Each drive wheel of a mobile robot is pressed to the floor by a coil spring, 46 mm outside with 4 mm wire, that needs one of these at either end to centre it: below on a flat aluminium arm 31.75 mm wide, above under a painted steel plate. Arm and plate stand 72 mm apart, and the spring must keep 66 mm to press with its 260 N; the arm, 26 mm thick there, swings by 4.5° either way about a pivot 275 mm from the spring's axis and level with the arm's middle, which takes the load up to 390 N at one end. An M8 bolt, fixed in the plate, runs along the spring's axis through a 14 mm hole in the arm and must stay free; the place is wet and dirty, and 400 are used a year.

72 mm less 66 mm leaves 6 mm, so each seat gets a flange 3 mm thick. It is 46 mm across, as wide as the spring.

A spigot of 37 mm enters the spring's 38 mm inside and rises 7 mm above the flange, with a 1 mm chamfer to lead the coil on. The bore is 16 mm, so the bolt has 4 mm all round while the arm is level. With the arm 4.5° up, the top edge of the lower seat's bore, 23 mm above the arm's middle, has come 275·(1 − cos 4.5°) + 23·sin 4.5° = 2.7 mm nearer, which leaves 1.3 mm; a bore of 14 mm, like the arm's hole, would leave only 0.3 mm.

Two M3x10 cap screws keep the seat in its place, and go in before the spring. With friction alone it could lie up to 4 mm off, against the bolt, and wouldn't surely centre the spring. The screws' 3.4 mm holes, 26 mm apart, let it lie only 0.2 mm off, so the bolt keeps 1.1 mm at full tilt. Counterbores 6 mm wide and 6 mm deep from the spigot's end sink the 3 mm heads well below it. They leave 2 mm of wall to the bore, 2.5 mm to the spigot's side and 4 mm under the heads, so 6 mm of each screw is left for its thread. The designers of the arm and the plate are asked for two M3 threads each, 26 mm apart about the bolt's axis and 7 mm deep or right through; the arm's lie in line with its length.

The arm is narrower than the spring, and the flange overhangs it by 7 mm on each side. At 390 N the wire loads it with about 3 N per mm, 2.5 mm outside the spigot: 3·2.5/(3²/6) = 5 MPa, little for acetal.

Acetal also keeps the steel coil off aluminium and paint, and doesn't corrode. It is turned from bar, and then drilled and counterbored for its screws.

CAD program (FreeCAD, mm):

```python
"""Spring seat."""

import FreeCAD as App
import Part
from FreeCAD import Vector

SPRING_D = 46
SPRING_WIRE = 4
SEAT_T = 3
SEAT_H = 10
SEAT_BORE = 16  # clears the bolt when the arm is tilted
SCREW_PITCH = 26
SCREW_HOLE_D = 3.4  # for M3 cap screws
SCREW_SINK_D = 6
SCREW_SINK_DEPTH = 6


def turn(profile):
    """Revolves an (r, z) profile about the z axis."""
    points = [Vector(r, 0, z) for r, z in profile]
    face = Part.Face(Part.makePolygon(points + points[:1]))
    return face.revolve(Vector(0, 0, 0), Vector(0, 0, 1), 360)


def spring_seat_profile():
    spigot = SPRING_D / 2 - SPRING_WIRE - 0.5
    rim_chamfer, spigot_chamfer = 0.3, 1
    return [
        (SEAT_BORE / 2, 0),
        (SPRING_D / 2 - rim_chamfer, 0),
        (SPRING_D / 2, rim_chamfer),
        (SPRING_D / 2, SEAT_T),
        (spigot, SEAT_T),
        (spigot, SEAT_H - spigot_chamfer),
        (spigot - spigot_chamfer, SEAT_H),
        (SEAT_BORE / 2, SEAT_H),
    ]


def screw_hole(x):
    """A screw's hole, with the counterbore that sinks its head in the spigot."""
    floor = SEAT_H - SCREW_SINK_DEPTH
    shank = Part.makeCylinder(SCREW_HOLE_D / 2, SEAT_H + 2, Vector(x, 0, -1))
    head = Part.makeCylinder(SCREW_SINK_D / 2, SCREW_SINK_DEPTH + 1, Vector(x, 0, floor))
    return shank.fuse(head)


part = turn(spring_seat_profile())
for x in (-SCREW_PITCH / 2, SCREW_PITCH / 2):
    part = part.cut(screw_hole(x))

result = part.removeSplitter()
Part.show(result)
```
